Rubber bands straighten a toy finger, and this part anchors two of them in the middle segment. It stands upright on the segment's centre line.

Datum: the segment's rear joint, with t forward and v toward the palm side. The next joint is at t 50.

- It stands on a 2 mm floor, v -1 to 1, which has a slot for it, 6.9 mm long and 1.9 mm wide, centred at t 37.
- The rear joint's band, 3 mm wide, comes from behind and ends at t 16, v -5. It pulls with up to 10 N.
- The tip joint's band, 2.4 mm wide, starts at t 57, v -5, beyond that joint, and runs forward. With the tip curled 70° it pulls up to 7 N, almost straight toward the palm side.
- The next segment's floor starts at t 53.6, also at v -1 to 1.
- A cover closes the back at v -12.

80,000 a year, for dry rooms.

Both bands pull in the plane of the centre line, so a plate on edge suits them: 2 mm plywood, laser-cut.

At the rear is a hook that opens forward, with its seat at t 16. At the front a horn carries the other seat 7 mm past the next joint, opening rearward. Each mouth is 3.2 mm high, and a 1.2 mm lip keeps the band from jumping off as the joint bends.

The horn is thin because it passes over the next floor, and its underside slopes away from v -1 to -2 to clear it. Its weakest place is 2.1 mm deep, 2.5 mm behind the band: 7 × 2.5 / 1.5 gives about 12 MPa.

A 7 mm tab goes through the floor and is pressed into its slot. The top stays at v -8, so there are 4 mm to the cover.

The model, in CadQuery:

```python
"""Middle spine."""

import cadquery as cq

MID = 2
FINGER_BAND_SIZES = ((5, 3, 1.5), (6, 3, 2), (5, 2.4, 1.5))
MIDDLE = 50
NOSE = 2.6
SPINE_TAB = (-13, 7)  # behind the next pivot, and its width
HORN, HOOK, BAND_V = 7, 16, -5  # a short band on a long horn stiffens as its joint bends, so the three joints share the pull


def tab(x, y, height, width):
    """The corners of a plain tab."""
    return [(x + width / 2, y), (x + width / 2, y + height), (x - width / 2, y + height), (x - width / 2, y)]


BAND_SEAT, BAND_LIP = (BAND_V + side * (FINGER_BAND_SIZES[0][1] / 2 + 0.1) for side in (1, -1))


def band_hook():
    """The rear of a spine: the hook for the band of the joint behind."""
    return [(11, -MID / 2), (11, -4, 1), (13, -8, 1), (HOOK + 1.2, -8), (HOOK + 1.2, BAND_LIP), (HOOK, BAND_LIP), (HOOK, BAND_SEAT), (HOOK + 2.5, BAND_SEAT)]


def band_horn(length):
    """The front of a spine: the horn that carries the band past the next pivot, and the tab in the floor."""
    horn = [(HORN - 3.5, -6.5, 1), (HORN - 2.5, BAND_SEAT), (HORN, BAND_SEAT), (HORN, BAND_LIP), (HORN - 1.2, BAND_LIP), (HORN - 1.2, -8), (HORN + 0.6, -8),
            (HORN + 3, -5, 4), (HORN + 3, -2, 1), (NOSE, -MID / 2), *tab(SPINE_TAB[0], -MID / 2, MID, SPINE_TAB[1])]
    return [(length + p[0], *p[1:]) for p in horn]


corners = [*band_hook(), (HOOK + 4, -6.5, 1), *band_horn(MIDDLE)]
thickness = MID

result = (
    cq.Workplane("XY")
    .workplane(offset=-thickness / 2)
    .polyline([c[:2] for c in corners])
    .close()
    .extrude(thickness)
)

# a corner (x, y, r) is rounded
for x, y, r in (c for c in corners if len(c) == 3):
    result = result.edges("|Z").edges(cq.selectors.NearestToPointSelector((x, y, 0))).fillet(r)
```
